- Job: hold the screw of a hand clamp, take its thrust, and let it swing 20° to either side. It is also the screw's only guide.
- Datum: the point where the screw's axis crosses the vertical swing axis.
- Screw: Tr 12 × 3, class 7e. At full opening its thread ends 11.3 mm from the datum; beyond that it is plain, 10.3 mm across, up to a 12 mm collar at 14.3 mm.
- Below: a blind 10 mm socket, 3.5 mm deep, its mouth 13 mm down.
- Above: a 3 mm plate with a 10 mm hole, underside 13 mm up; nothing may stand above the plate.
- To the sides: posts, 25.8 mm apart.
- Load: 1,600 N along the screw, half on each pivot. Greased, dusty air.
- Quantity: 30,000 a year.

A round body can swing between the posts without changing its width, so I turn the nut from 24 mm bar, which leaves 0.9 mm on each side. Both 9.94 mm trunnions are turned in the same chucking and share one axis. The steel is free-cutting 11SMnPb30, zinc plated.

The body is 25.7 mm high, for 0.15 mm of float at each end. If the trunnions ended 16 mm from the datum, level with the plate's top, this float would let the upper one stand 0.15 mm above the plate, which the brief forbids. Each therefore ends 0.3 mm short of that, which makes 31.4 mm over both ends; the upper one stays at least 0.15 mm below the plate's top. The cross bore, shown at the thread's 12 mm major diameter, is tapped Tr 12 × 3.

Wide open, the plain 10.3 mm part of the screw comes 0.7 mm inside the body, where a 9 mm thread bore would jam it. Both mouths are therefore countersunk to 16 mm, so that the nut fits either way round. That still leaves 24 - 7 = 17 mm of full thread for guidance. Its flanks carry 1,600 N on about 280 mm², or 6 MPa.

The part in CadQuery (millimetres):

```python
"""Swivel nut."""

import cadquery as cq

PIVOT_GAP = 26
TRUNNION_D, TRUNNION_CHAMFER, END_FLOAT = 9.94, 0.3, 0.15
BODY_HEIGHT = PIVOT_GAP - 2 * END_FLOAT
NUT_D, NUT_MOUTH = 24, 16  # round bar of the nut, which guides the spindle; wide open, its mouth takes the thread's run-out
PLATE_T = 3
TRUNNION_SHORT = 2 * END_FLOAT  # each trunnion ends so far short of the plate's top, so that the float can't lift it above
THREAD_D = 12


def trunnions():
    return (
        cq.Workplane("XY")
        .cylinder(PIVOT_GAP + 2 * (PLATE_T - TRUNNION_SHORT), TRUNNION_D / 2)
        .faces("|Z")
        .edges()
        .chamfer(TRUNNION_CHAMFER)
    )


nut = cq.Workplane("XY").cylinder(BODY_HEIGHT, NUT_D / 2).union(trunnions())
for side in ("YZ", "ZY"):
    nut = (
        nut.copyWorkplane(cq.Workplane(side).workplane(offset=NUT_D / 2))
        .pushPoints([(0, 0)])
        .cskHole(THREAD_D, NUT_MOUTH, 90)
    )

result = nut
```
